Wanted: 120,000 covers a year for the wells in a mower's lid from which its shell posts rise. Each cover guides a sliding plunger, limits its lift to 8 mm and keeps water out. Zero is the lid's top face, on the post's axis. The well is 25 mm across, widened to 27.3 mm over its top 2 mm for a 25 × 1.5 mm O-ring. Screws of 2.9 mm go in at 17.5 mm on either side. The plunger has a 13.1 mm stem and a foot 24.4 mm across, whose upper side rests at −16 mm. A return spring, 17 mm outside and 16 mm long at rest, stands on that foot and needs a seat at zero. Above +8 mm a 14 mm spring bends with the post. A rubber boot with a hooked foot, 18.2 mm inside and 3 mm tall, has to stay on while it is pulled upward with about 4 N. If the mower is carried by its shell, one plunger pulls up with 100 N.

Everything here hangs on one small piece that takes a pull, so I use PA6-GF30. A sleeve reaches 8 mm down into the well, and the plunger's foot, 16 mm down at rest, meets it after 8 mm. The return spring fits inside the sleeve and presses on the cap at lid level.

Outside, the sleeve is 24.9 mm across. In the widened mouth that leaves 1.2 mm for the 1.5 mm O-ring, a squeeze of a fifth. The seal is radial, so the two ears, 2.5 mm thick, need only hold the cap down: 100 N makes 50 N per screw.

The stem runs in a bore 7.5 mm long, about 13.4 mm wide, in a neck that ends 0.5 mm under the bending spring. Round the neck, 3 mm above the flange, stands a bead 21 mm across. The neck below it is 19.2 mm, so the boot's foot is stretched on and hooks under. Two jaws in the mould form that groove.

The part in CadQuery (millimetres):

```python
"""Post cap, about the post's axis. The lid's top face, the brief's zero, is at z = 172 here."""

import cadquery as cq

SIDES = (-1, 1)
SMALL = (2.9, 9.5, 2.3, 3.4, 6)
CLEAR = 3
WALL = 2.5
LIFT_TRAVEL = 8
LID_Z = 172
POST_FLOOR_Z = 153
POST_WELL_D = 25
POST_SCREW_Y = 17.5
PLUNGER_D = 13
BOOT_BEAD_R = 10.5
BOOT_BEAD_Z = LID_Z + WALL + 3

top, stop_z, bore = LID_Z + WALL, POST_FLOOR_Z + 3 + LIFT_TRAVEL, PLUNGER_D / 2 + 0.2

cap = (
    cq.Workplane("XZ")
    .polyline([
        (bore, LID_Z), (10.2, LID_Z), (10.3, stop_z), (POST_WELL_D / 2 - 0.3, stop_z),
        (POST_WELL_D / 2 - 0.05, LID_Z), (15, LID_Z), (14.9, top), (9.6, top),
        (9.6, BOOT_BEAD_Z), (BOOT_BEAD_R, BOOT_BEAD_Z), (BOOT_BEAD_R, BOOT_BEAD_Z + 0.5),
        (9.5, top + 5), (bore - 0.1, top + 5),
    ])
    .close()
    .revolve(360, (0, 0, 0), (0, 1, 0))
)

lug = cq.Sketch().rect(9, 12).vertices().fillet(3)
for s in SIDES:
    cap = cap.union(
        cq.Workplane("XY", origin=(0, s * (POST_SCREW_Y - 1.5), LID_Z))
        .placeSketch(lug)
        .extrude(WALL, taper=2)
    )

screw_holes = (
    cq.Workplane("XY", origin=(0, 0, LID_Z))
    .pushPoints([(0, s * POST_SCREW_Y) for s in SIDES])
    .circle(SMALL[CLEAR] / 2)
    .extrude(WALL)
)

result = cap.cut(screw_holes)
```
